The end blocks of a linear axis have small service ports, through which a fitter guides a sealing strip with a hook. This part shuts a port afterwards.

- Port, from the block's outer face: a counterbore 11.2 mm across and 0.8 mm deep, then an 8 mm hole to 2.6 mm deep, partly open to the space behind.
- The strip runs 2.8 mm below the outer face and must not be touched.
- Nothing may stand proud of the face.
- It keeps out dust, carries no load, and is pushed in by hand and prised out again.
- 6,000 a year.

There is less than 3 mm of depth, so a snap behind the wall is out; the plug holds by friction. Soft TPU does that without close limits on the hole.

The head is 10.6 mm across and 0.8 mm thick. It stops on the counterbore's floor, flush with the face, so it cannot be pushed on into the strip. The 0.3 mm gap round it lets a thin blade in to lift it.

Below the head a hollow skirt, 8.4 mm across, presses 0.2 mm into the 8 mm hole all round. Its end tapers to 7.6 mm so that it starts easily. The whole plug is 2.1 mm deep, which leaves 0.7 mm to the strip. It is moulded, with the parting line under the head.

CAD program (build123d, mm):

```python
"""End plug. Its head stops flush in the counterbore, and its short skirt grips the port; its face lies at z = 0."""

from build123d import *

END_PLUG_D = 10.6
END_PLUG_T = 0.8
END_PLUG_L = 2.1
END_PORT_D = 8
BEAD = 0.2
PLUG_WALL = 1.1

r, skirt, inside = END_PLUG_D / 2, END_PORT_D / 2 + BEAD, END_PORT_D / 2 - PLUG_WALL
with BuildPart() as plug:
    with BuildSketch(Plane.XZ):
        with BuildLine():
            Polyline((0, -END_PLUG_T), (inside - 0.1, -END_PLUG_T), (inside, -END_PLUG_L), (skirt - 2 * BEAD, -END_PLUG_L), (skirt, 2 * BEAD - END_PLUG_L),
                     (skirt, -END_PLUG_T), (r, -END_PLUG_T), (r - 0.1, 0), (0, 0), close=True)
        make_face()
    revolve(axis=Axis.Z)

result = plug.part
```
